- One of two mirrored halves that enclose the metal tail of a spectacle side arm and rest behind the ear. They meet on the tail's mid-plane.
- Datum: centre of the tail where the tip begins. The tail is 1 mm thick, flat, and 3 mm high here, tapering to 1.6 mm through a bend of 33° downward. The centre lines of its two straight runs would cross 26.5 mm along; a 28 mm radius rounds that corner, and the tail ends 27 mm past the crossing.
- The head presses sideways with up to 3 N near the far end, about 56 mm back and 20 mm down.
- The tip must not pull off or turn on the tail. An optician reshapes it with warm air.
- Against skin and hair, with sweat.
- The shop can mill plastic sheet, but can't bend a tip once it is fitted.
- Needed: 6,000 of this half a year.

Cellulose acetate suits a part that an optician warms and bends, and it comes as sheet. Each half is milled to its final bent outline, so nothing has to be bent after fitting.

The half is 1.6 mm thick. Its bed is 0.54 mm deep: half the tail plus 0.04 mm for glue. That leaves 1.06 mm over the metal. The bed has 0.15 mm of room at the tail's edges and follows its bend, which keys the tip against pulling and turning.

At the mouth the outline is 4.3 mm high, with 0.5 mm of wall above and below the bed. It slims to 4.0 mm about 16 mm along, where its lower edge begins to turn down and the tail is slimmer still. Past the ear the lower edge turns down more steeply than the upper one, so the tip widens to a paddle about 12 mm across, which spreads the 3 N. The outer edges are rounded to 1 mm for the skin. The two halves are cemented together and the seam is buffed.

CAD program (CadQuery, mm):

```python
"""Ear tip. One layer, with half of the bed for the tail."""

from math import cos, radians, sin, tan
import cadquery as cq

BLADE_T = 1
TAIL_BEND_AT, TAIL_BEND, TAIL_BEND_R, TAIL_DROP_L = 26.5, 33, 28, 27
TAIL_ROOT_H = 3
TAIL_H, TAIL_END_R = 1.6, 0.7  # it stays flat, in place of being swaged round
TIP_MOUTH_H, TIP_NECK_H, TIP_EDGE_R = 4.3, 3.8, 1
PADDLE_AT, PADDLE_R = (55.8, -19.8), 6
EAR_BENDS = [(27, 27.5), (30, 43)]  # radius and degrees of the upper and the lower edge
TIP_T, TAIL_PLAY, GLUE_LINE = 3.2, 0.15, 0.04  # thickness; room at the tail's edges and on its flats
BED_DEPTH = BLADE_T / 2 + GLUE_LINE  # two mirrored layers are laminated round the tail, in place of one tip with a deep bore


def rounded(plate, corners, thickness):
    """A plate on XY with its upright edges rounded at corners (x, y, radius)."""
    for x, y, radius in corners:
        if radius:
            corner = cq.selectors.NearestToPointSelector((x, y, thickness / 2))
            plate = plate.edges("|Z").edges(corner).fillet(radius)
    return plate


def tail_corners(play=0.0):
    """Corners (x, y, radius) from the mouth along the lower edge, and back along the upper one."""
    edges = []
    drop, length = radians(TAIL_BEND), TAIL_DROP_L + play
    for up in (-1, 1):
        half = up * (TAIL_H / 2 + play)
        end_x = TAIL_BEND_AT + length * cos(drop) + half * sin(drop)
        end_y = -length * sin(drop) + half * cos(drop)
        bend = (TAIL_BEND_AT + half * tan(drop / 2), half, TAIL_BEND_R + half)
        edges.append([(0, up * (TAIL_ROOT_H / 2 + play), 0), bend, (end_x, end_y, TAIL_END_R + play)])
    return edges[0] + edges[1][::-1]


def tip_plate(thickness):
    ends, bends = [], []
    for up, (radius, angle) in zip((1, -1), EAR_BENDS):
        a, z = radians(angle), up * TIP_NECK_H / 2
        x = PADDLE_AT[0] + up * PADDLE_R * sin(a)
        y = PADDLE_AT[1] + up * PADDLE_R * cos(a)
        ends.append((x, y))
        bends.append((x + (y - z) / tan(a), z, radius))
    plate = (
        cq.Workplane("XY")
        .moveTo(0, TIP_MOUTH_H / 2)
        .lineTo(*bends[0][:2])
        .lineTo(*ends[0])
        .threePointArc((PADDLE_AT[0] + PADDLE_R, PADDLE_AT[1]), ends[1])
        .lineTo(*bends[1][:2])
        .lineTo(0, -TIP_MOUTH_H / 2)
        .close()
        .extrude(thickness)
    )
    return rounded(plate, bends, thickness)


tip = tip_plate(TIP_T / 2).faces(">Z").edges("not <X").fillet(TIP_EDGE_R)

corners = tail_corners(TAIL_PLAY)
bed = cq.Workplane("XY").polyline([corner[:2] for corner in corners]).close().extrude(BED_DEPTH)
bed = rounded(bed, corners, BED_DEPTH)

result = tip.cut(bed)
```
